- Lower half of an exoskeleton's telescoping thigh strut. It carries the knee joint and takes in a sliding tube from the hip.
- Datum: the knee knuckle's end face. Its spigot is 19.9 mm in diameter and 30 long, with a 2 mm root radius; at 17 mm it has a 4 mm hole from side to side and M5 threads front and back.
- The sliding tube is 19.9 mm in diameter and always at least 64 mm inside. At the shortest setting the hip's socket comes down to 176 mm, and must stop there.
- A clamping collar, 25.05 mm in bore, covers 140 to 176 mm. A 4.9 mm pilot enters from the leg's side at 148 mm.
- Load: 118 N m fore and aft at peak, 59 rated; 2.5 kN from the clamp.
- Indoors, kept dry of grease.
- Ten a year.

A 25 x 20 mm tube fits both the collar and the spigot. Its section modulus is 906 mm³, so 118 N m gives 130 MPa in the plain wall. The tubes inside pry on the wall and raise that to an estimated 320 locally, which is past the 240 of 6061, so it is 7075.

It is sawn to 176 mm, so that its end meets the hip's socket as the stop, then reamed and cross-drilled in a jig. The knuckle's end has a 2 mm chamfer to clear the spigot's root.

A 2 mm slit lets the collar squeeze the far end. It is 42 mm long, so it runs 6 mm past the collar, and ends in a 6 mm hole. It lies on the leg's side, where fore-and-aft bending is least. The pilot's hole is in the slit and is 5.5 mm wide, so that closing doesn't nip the pilot. The slit's end is the weak spot in twist.

The part in CadQuery (millimetres):

```python
"""Thigh outer tube."""

import cadquery as cq

LEAD_IN = 0.5
SPIGOT_ROOT_R = 2  # the tube's mouth at the knuckle is chamfered to clear it
PIN_D = 4
SCREW_AT = 17
THIGH_PIN_AT = SCREW_AT
CLEAR = {3: 3.4, 4: 4.5, 5: 5.5, 6: 6.6}
THIGH_OD = 25
THIGH_ID = 20
THIGH_OUTER_L = 176
SLIT_W, TUBE_SLIT_L, SLIT_END_D = 2, 42, 6  # an outer tube's slit lies on the leg's side, beside its collar's, and runs on past the collar
GUIDE_AT = 10
THIGH_GUIDE_HOLE_D = 5.5
COLLAR_L = 36


def across(d, z, axis):
    """A hole at height z: right through along "x" or "y", or from the middle outward along "+y"."""
    plane = "YZ" if axis == "x" else "XZ"
    hole = cq.Workplane(plane, origin=(0, 0, z)).circle(d / 2)
    return hole.extrude(-THIGH_OD, both="+" not in axis)


GUIDE_FROM_END = COLLAR_L / 2 + GUIDE_AT

tube = (
    cq.Workplane("XY")
    .circle(THIGH_OD / 2)
    .circle(THIGH_ID / 2)
    .extrude(THIGH_OUTER_L)
    .faces("<Z")
    .edges(cq.selectors.RadiusNthSelector(0))
    .chamfer(SPIGOT_ROOT_R)
    .faces(">Z")
    .edges(cq.selectors.RadiusNthSelector(0))
    .chamfer(LEAD_IN)
)

slit = (
    cq.Workplane("XY", origin=(0, 0, THIGH_OUTER_L - TUBE_SLIT_L))
    .box(SLIT_W, THIGH_OD, TUBE_SLIT_L, centered=(True, False, False))
)

result = (
    tube
    .cut(across(PIN_D, THIGH_PIN_AT, "y"))
    .cut(across(CLEAR[5], SCREW_AT, "x"))
    .cut(slit)
    .cut(across(SLIT_END_D, THIGH_OUTER_L - TUBE_SLIT_L, "+y"))
    .cut(across(THIGH_GUIDE_HOLE_D, THIGH_OUTER_L - GUIDE_FROM_END, "+y"))
)
```
